This housing joins a robot's forearm to its elbow pivot and carries four motors. Origin: forearm axis, above the pivot; x toward the lower arm, y back, z up; angles from +x to +z.

- Forearm: face y −255; M10 on Ø245 at 3, 15, 72, 84, 96, 108, 165, 190, 215, 237, 303, 350°.
- Bearing plate in that face: Ø226 × 15, three M8 on Ø200 from 90°.
- Gear shaft's tail bearing: Ø42 × 13 at y −160.
- Wrist motors: faces y −126, pilots Ø95, M8 on Ø115; 78 off-axis at 45° and 135° (pinions Ø56) and 270° (Ø78).
- Pivot along x at z −225: reducer face x 165, pilot Ø228, 12 M12 on Ø250; motor adapter face x 125.
- Stop pads meet rear-facing faces at y −115, z 23, and 208 below the pivot.

Loads: 12 kN m about the pivot, hard sideways starts. 400 yearly.

Two round bodies at right angles have to become one stiff piece: a barrel round the gears and a ring round the pivot. Ductile iron, sand-cast, gives both with their lugs and bosses, and resists fatigue better than grey iron. The faces are milled from four sides.

The barrel is Ø270 with a 25 mm wall. Its gear room of Ø220 clears the two smaller pinions by 4 mm; the large one has a pocket of its own. The forearm's screws pass through from behind, between the motors.

Sideways starts bend the joint between barrel and ring. A web and a 36 mm rib carry that moment, blended on a 50 mm radius. I estimate a stress swing of about 120 MPa there, close to the iron's fatigue limit, so it has to be tested. The way to the forearm's screw at 303° cuts a notch 5 mm deep into the blend's thin edge, which raises the stress there, so the test has to watch that spot for cracks.

A dog below the ring and a block beside the barrel meet the stop pads.

CAD program (CadQuery, mm):

```python
"""Elbow housing."""

import math
import cadquery as cq


class Holes:
    """Like holes in a face that looks along way. kind: drill, ream or tap; head: a counterbore (across, deep)."""

    def __init__(self, name, way, level, spots, d, depth, kind="drill", head=()):
        self.name, self.way, self.level, self.spots = name, way, level, spots
        self.d, self.depth, self.kind, self.head = d, depth, kind, head


class Seat:
    """A bored seat from its mouth at level down to floor."""

    def __init__(self, name, way, level, floor, d, at=(0, 0), lead=0.5, slope=45):
        self.name, self.way, self.level, self.floor = name, way, level, floor
        self.d, self.at, self.lead = d, at, lead
        self.slope = slope  # of the lead-in, against the axis


def grease_port(way, level, at, depth=12):
    return Holes("grease port", way, level, [at], 10, depth, "tap")


def polar(radius, angles, at=(0, 0)):
    return [(at[0] + radius * math.cos(math.radians(a)), at[1] + radius * math.sin(math.radians(a))) for a in angles]


def circle_of(count, d, start=0.0, at=(0, 0)):
    return polar(d / 2, [start + 360 * k / count for k in range(count)], at)


PITCH = {4: 0.7, 5: 0.8, 6: 1, 8: 1.25, 10: 1.5, 12: 1.75, 16: 2, 20: 2.5}
CLEAR = {4: 4.5, 5: 5.5, 6: 6.6, 8: 9, 10: 11, 12: 13.5, 16: 17.5, 20: 24}
HOUSING_FIT = 0.02
SEAL_LEAD = {"lead": 1.3, "slope": 30}  # 2.3 long; the mouth is 1.4 wider than an O-ring that stands in its groove
ELBOW_OFFSET = 225
J3_AT = (0, -ELBOW_OFFSET)
J3_DOG, J3_DOG_R, J3_DOG_X, J3_BLOCK_Y = 264, 228, 172, -115
MOTOR_SPIGOT = 5
MOTOR_PILOT, MOTOR_CIRCLE = 95, 115  # IEC 60072 flange FF115
DOWEL_D, DOWEL_DEPTH = 10, 12
J3_PILOT, J3_CASE_CIRCLE = 228, 250
J3_FACE = 165
BARREL_R, BARREL_FRONT, BARREL_REAR, GEAR_ROOM_R, WRIST_MOTOR_Y = 135, -255, -160, 110, -126
ELBOW_RING_R = 160
ELBOW_RING_X = 125
WRIST_MODULE = 2
WRIST_WHEEL = {"J4": 52, "J5": 52, "J6": 41}
WRIST_PINION = {"J4": 26, "J5": 26, "J6": 37}
WRIST_MOTOR_ANGLE = {"J4": 135, "J5": 45, "J6": 270}
WRIST_MOTOR_AT = {axis: polar(WRIST_MODULE * (count + WRIST_PINION[axis]) / 2, [WRIST_MOTOR_ANGLE[axis]])[0]
                  for axis, count in WRIST_WHEEL.items()}
PINION_WAY = WRIST_MODULE * (WRIST_PINION["J6"] + 2) + 2  # the J6 pinion goes in with its motor
PLATE_D = 226
PLATE_SEAT = 15
PLATE_SCREWS = circle_of(3, 200, 90)
J6_WHEEL_Y = -164
FOREARM_SCREWS = polar(122.5, (3, 15, 72, 84, 96, 108, 165, 190, 215, 237, 303, 350))  # all but the one at 303 degrees are clear of the rib's blend; its way cuts 5 deep into the blend's thin edge
ROOT_SCREW_SUNK = 15
WEB_Y, WEB_SCREWS = -130, [at for at in FOREARM_SCREWS if at[0] > 60]
WEB_RIB_X, WEB_BLEND, WEB_RELIEF = 104, 50, 19  # the web's rib, the radius into rib and foot, and cored ways to the screws
ELBOW_PADS, ELBOW_PAD_Z = (-243, -175), 143
SHELF_AT, SHELF_TILT, SHELF_SCREWS = (148, -338, -10), -14, [(94, 22), (104, 40)]
WRIST_COVER_SCREWS, WRIST_COVER_SIDE_SCREW = [(-170, 3), (-170, -80)], (-149, 72)
BUFFER = cq.Location((-92, -221, -311), (1, 0, 0), 135)
BUFFER_TAP = Holes("buffer", "+z", 0, [(0, 0)], 8, 14, "tap")
J3_COVER_SCREWS, J3_COVER_Y = [(-8, -343), (20, -343)], 115
APRON_BOSSES, APRON_BOSS_R = [(-30, -139), (42, -139)], 11
ELBOW_CUTS = [
    Seat("bearing plate seat", "-y", BARREL_FRONT, BARREL_FRONT + PLATE_SEAT, PLATE_D, **SEAL_LEAD),
    Holes("plate screws", "-y", BARREL_FRONT + PLATE_SEAT, PLATE_SCREWS, 8, 16, "tap"),
    Seat("J6 wheel bearing", "-y", BARREL_REAR, BARREL_REAR + 13.5, 42 + HOUSING_FIT),  # the stack of wheels floats by 0.5
    Holes("forearm screws", "-y", BARREL_FRONT, FOREARM_SCREWS, CLEAR[10], 92),
    Holes("forearm screw heads", "+y", BARREL_REAR, [at for at in FOREARM_SCREWS if at not in WEB_SCREWS], 0, 0, head=(17, ROOT_SCREW_SUNK)),
    Holes("screw heads in the web", "+y", WEB_Y, WEB_SCREWS, 0, 0, head=(17, WEB_Y - BARREL_REAR + ROOT_SCREW_SUNK)),
    *[Seat(f"{axis} motor pilot", "+y", WRIST_MOTOR_Y, WRIST_MOTOR_Y - MOTOR_SPIGOT - 0.1, MOTOR_PILOT, at)
      for axis, at in WRIST_MOTOR_AT.items()],
    Seat("J6 pinion way", "+y", WRIST_MOTOR_Y - MOTOR_SPIGOT, BARREL_REAR - 14, PINION_WAY, WRIST_MOTOR_AT["J6"], 0),
    Holes("motor screws", "+y", WRIST_MOTOR_Y, [s for at in WRIST_MOTOR_AT.values() for s in circle_of(4, MOTOR_CIRCLE, 45, at)], 8, 11, "tap"),
    Seat("reducer pilot", "+x", J3_FACE, ELBOW_RING_X, J3_PILOT, J3_AT, 1),
    Holes("case screws", "+x", J3_FACE, circle_of(12, J3_CASE_CIRCLE, 15, J3_AT), CLEAR[12], 44),
    Holes("case dowel", "+x", J3_FACE, polar(J3_CASE_CIRCLE / 2, [0], J3_AT), DOWEL_D, DOWEL_DEPTH, "ream")]
SHELF = cq.Location(SHELF_AT, (1, 0, 0), SHELF_TILT)
COVER_HOLES = [Holes("wrist cover screws", "-y", BARREL_REAR - 32, WRIST_COVER_SCREWS, CLEAR[6], 33),
               Holes("J3 cover screws", "-y", -J3_COVER_Y - 17, J3_COVER_SCREWS, CLEAR[6], 18)]
ELBOW_INLET, ELBOW_OUTLET = grease_port("-x", -BARREL_R, (-206, 0), 29), grease_port("-z", -BARREL_R, (0, -222), 29)
ELBOW_HOLES = [
    Holes("equipment pads", "+z", ELBOW_PAD_Z, [(x, y) for y in ELBOW_PADS for x in (-40, 40)], 10, 9, "tap"),
    Holes("shelf screws", "+x", SHELF_AT[0], [(SHELF * cq.Location((0, *s))).toTuple()[0][1:] for s in SHELF_SCREWS], 6, 9, "tap"),
    Holes("cover screw", "+x", 130, [WRIST_COVER_SIDE_SCREW], 6, 12, "tap"),
    ELBOW_INLET, ELBOW_OUTLET,
    Holes("cable clip on the apron", "-y", -180, [(-92, -180)], 6, 10, "tap"),
    Holes("cable clip on the motor wall", "+y", BARREL_REAR, [(-140, -66)], 6, 10, "tap")]
ACROSS = {"x": "YZ", "y": "XZ", "z": "XY"}
DRILL_POINT = 0.3  # of the diameter, at 118 degrees


def point(axis, level, at=(0, 0)):
    u, v = at
    return {"x": (level, u, v), "y": (u, level, v), "z": (u, v, level)}[axis[-1]]


def unit(way):
    return point(way, -1 if way[0] == "-" else 1)


def stand(way, level=0, at=(0, 0)):
    """The place of a round piece whose own z looks along way."""
    return cq.Location(cq.Plane(point(way, level, at), point(way, 0, (1, 0)), unit(way)))


def across(axis, level):
    return cq.Workplane(ACROSS[axis], origin=point(axis, level))


def height(axis, a, b):
    """From a to b along the workplane's normal, which is -y for XZ."""
    return a - b if axis == "y" else b - a


def slab(axis, a, b, corners):
    """Corners (u, v) or (u, v, radius), extruded along the axis from a to b."""
    body = across(axis, a).polyline([c[:2] for c in corners]).close().extrude(height(axis, a, b))
    for u, v, radius in (c for c in corners if len(c) == 3):
        body = body.edges(cq.NearestToPointSelector(point(axis, (a + b) / 2, (u, v)))).fillet(radius)
    return body


def oval(axis, a, b, p, q, radius):
    """A slot from p to q, extruded along the axis from a to b."""
    angle = math.degrees(math.atan2(q[1] - p[1], q[0] - p[0]))
    return (across(axis, a).center((p[0] + q[0]) / 2, (p[1] + q[1]) / 2)
            .slot2D(math.dist(p, q) + 2 * radius, 2 * radius, angle).extrude(height(axis, a, b)))


def block(x0, x1, y0, y1, z0, z1):
    return cq.Workplane("XY", origin=(x0, y0, z0)).box(x1 - x0, y1 - y0, z1 - z0, centered=False)


def boss(axis, a, b, radius, *spots):
    return across(axis, a).pushPoints(list(spots) or [(0, 0)]).circle(radius).extrude(height(axis, a, b))


def revolved(profile, angle=360):
    """A profile of (radius, z) turned about z."""
    return cq.Workplane("XZ").polyline(profile).close().revolve(angle, (0, 0, 0), (0, 1, 0)).val()


def drilled(holes):
    """Diameter and depth of the drill that comes first."""
    if holes.kind == "tap":
        return round(holes.d - PITCH[holes.d] + 0.01, 1), holes.depth + 3 * PITCH[holes.d]
    return {"ream": (holes.d - 0.3, holes.depth + 2), "drill": (holes.d, holes.depth)}[holes.kind]


def cutter(cut):
    """What a seat or a set of holes takes out of the piece."""
    if isinstance(cut, Seat):
        r, depth = cut.d / 2, abs(cut.level - cut.floor)
        mouth = [(r + cut.lead, 0), (r, -cut.lead / math.tan(math.radians(cut.slope)))] if cut.lead else [(r, 0)]
        return revolved([(0, 0), *mouth, (r, -depth), (0, -depth)]).moved(stand(cut.way, cut.level, cut.at))
    d, depth = drilled(cut)
    steps = [step for step in (cut.head, cut.kind != "drill" and (cut.d, cut.depth), d and (d, depth)) if step]
    profile = [(0, 0)]
    for wide, deep in steps:
        profile += [(wide / 2, profile[-1][1]), (wide / 2, -deep)]
    tool = revolved([*profile, (0, profile[-1][1] - DRILL_POINT * d)])
    return cq.Compound.makeCompound([tool.moved(stand(cut.way, cut.level, at)) for at in cut.spots])


# The web carries the forearm's moment from the barrel into the ring
web = (
    slab("x", 48, 140, [(-180, 57), (-180, -280), (-150, -332), (-105, -338), (-34, -200), (-34, -70), (-95, -34), (WEB_Y, -34), (WEB_Y, 57)])
    .cut(slab("z", -ELBOW_OFFSET, -34, [(48, WEB_Y), (WEB_RIB_X, WEB_Y, WEB_BLEND), (WEB_RIB_X, -34), (48, -34)]))  # leaves the rib
    .cut(slab("y", -180, -34, [(48, -273), (80, -273, WEB_BLEND), (ELBOW_RING_X + 5, -340), (48, -340)]))  # the foot runs out along the ring
    .cut(boss("y", WEB_Y, WEB_Y + WEB_BLEND, WEB_RELIEF / 2, *WEB_SCREWS))
    .union(slab("z", -273, -116, [(-60, -170), (60, -170), (60, WEB_Y), (-20, WEB_Y)]))
    .cut(boss("x", 48, 140, 143, J3_AT))
    .cut(boss("x", -60, 48, 156, J3_AT))
)

# Dog of the J3 stop, relieved for the reducer's case
trailing, leading = (polar(ELBOW_RING_R - 16, [a], J3_AT) + polar(J3_DOG_R, [b], J3_AT)
                     for a, b in ((J3_DOG - 26, J3_DOG - 10), (J3_DOG, J3_DOG)))
dog = (
    slab("x", ELBOW_RING_X + 5, J3_DOG_X, trailing + leading[::-1])
    .cut(boss("x", J3_FACE - 2, J3_DOG_X, ELBOW_RING_R + 4, J3_AT))
)

waist = [(BARREL_R + 1, -230), (BARREL_R - 4, -222), (BARREL_R - 4, -194), (BARREL_R + 1, -189)]  # between the two pads
housing = (
    web
    .union(boss("y", BARREL_FRONT, BARREL_REAR, BARREL_R))
    .cut(revolved(waist, 110).moved(stand("+y") * cq.Location((0, 0, 0), (0, 0, 1), -140)))
    .union(boss("x", ELBOW_RING_X, J3_FACE, 150, J3_AT).union(boss("x", 140, J3_FACE, ELBOW_RING_R, J3_AT)))
    .union(slab("x", ELBOW_RING_X + 5, 146, [(-180, -20), (-180, -280), (-90, -300), (-30, -70), (-115, -20)]))  # cheek from the ring to the barrel
    .union(slab("x", -60, 138, [(-180, -20), (-180, -273), (-164, -273), (-164, -20)]))  # apron in front of the J3 motor
    .union(slab("x", -60, 138, [(-180, -130), (-186, -130), (-180, -200)]))
    .union(block(112, 138, -190, -180, -156, -40))
    .union(slab("x", -60, 78, [(-180, -273), (-132, -333), (-132, -354), (-152, -354), (-152, -364), (-J3_COVER_Y, -364),
                               (-J3_COVER_Y, -330), (-164, -268)]))
    .union(boss("z", -354, -322, APRON_BOSS_R, *APRON_BOSSES))
    .union(block(90, 142, -196, -170, -284, -262))
    .union(slab("x", ELBOW_RING_X + 5, 162, [(-150, -270), (-150, -332), (-105, -338), (-100, -300)]))  # lug for an adjustable J3 stop
    .union(slab("x", ELBOW_RING_X + 5, 142, [(-180, -280), (-150, -332), (-140, -280)]))
    .union(dog)
    .union(slab("x", -124, -60, [(-180, -195), (-266, -222), (-264, -268), (-175, -357), (-125, -360), (-164, -273), (-164, -195)]))  # buffer lug
    .union(slab("x", 140, 160, [(J3_AT[0] + y, J3_AT[1] + z) for y, z in ((10, 150), (14, 165), (50, 158), (52, 140))]))  # zero mark
    .union(slab("x", 146, J3_FACE - 1, [(-90, -63, 12), (-60, -53, 12), (-44, -80), (-78, -96)]))
)
for y in ELBOW_PADS:
    housing = housing.union(oval("z", 100, ELBOW_PAD_Z, (-40, y), (40, y), 12))
for x, y, z, r in ((95, -239, 115, 14), (75, -211, 125, 17), (112, -183, 112, 14)):
    housing = housing.union(boss("z", 40, z, r, (x, y)))
housing = (
    housing
    .union(boss("y", -245, -200, 14, (-118, 76), (-139, 29)))
    .union(block(135, J3_FACE - 1, -180, J3_BLOCK_Y, -23, 57))  # block of the J3 stop
    .union(block(115, 140, -180, BARREL_REAR - 2, -23, 57))
    .union(slab("x", 120, SHELF_AT[0], [(-180, 57), (-215, 48), (-253, 18), (-253, 8), (-215, 32), (-180, 40)]))
    .union(block(120, SHELF_AT[0], -252, -212, -34, 14))  # pad for the shelf
)
for x, z in WRIST_COVER_SCREWS:
    housing = housing.union(oval("y", BARREL_REAR - 32, BARREL_REAR, (x, z), (x * 0.65, z * 0.65), 11))

# Motor wall and gear room
housing = housing.union(boss("y", BARREL_REAR, WRIST_MOTOR_Y - 4, 75))
for at in WRIST_MOTOR_AT.values():
    housing = housing.union(
        across("y", BARREL_REAR - 14).center(*at).rect(100, 100)
        .extrude(height("y", BARREL_REAR - 14, WRIST_MOTOR_Y)).edges("|Y").fillet(10))
housing = (
    housing
    .union(block(100, 130, BARREL_REAR - 2, -138, 60, 84))
    .union(block(-106, -60, -180, -163, -196, -166))
    .cut(boss("y", BARREL_FRONT, BARREL_REAR - 14, GEAR_ROOM_R))
    .union(boss("y", BARREL_FRONT, BARREL_REAR - 14, 12, *PLATE_SCREWS))
    .cut(boss("y", J6_WHEEL_Y - 24, BARREL_REAR - 14, PINION_WAY / 2 + 3, WRIST_MOTOR_AT["J6"]))
    .cut(boss("y", BARREL_FRONT, BARREL_REAR, 60))
    .cut(boss("y", BARREL_FRONT, WRIST_MOTOR_Y, 31.5, *WRIST_MOTOR_AT.values()))
    .cut(boss("y", BARREL_REAR, BARREL_REAR + 15, 17))
)

for cut in (*ELBOW_CUTS, *ELBOW_HOLES, *COVER_HOLES):
    housing = housing.cut(cutter(cut))
housing = housing.cut(cutter(BUFFER_TAP).moved(BUFFER))

result = housing
```
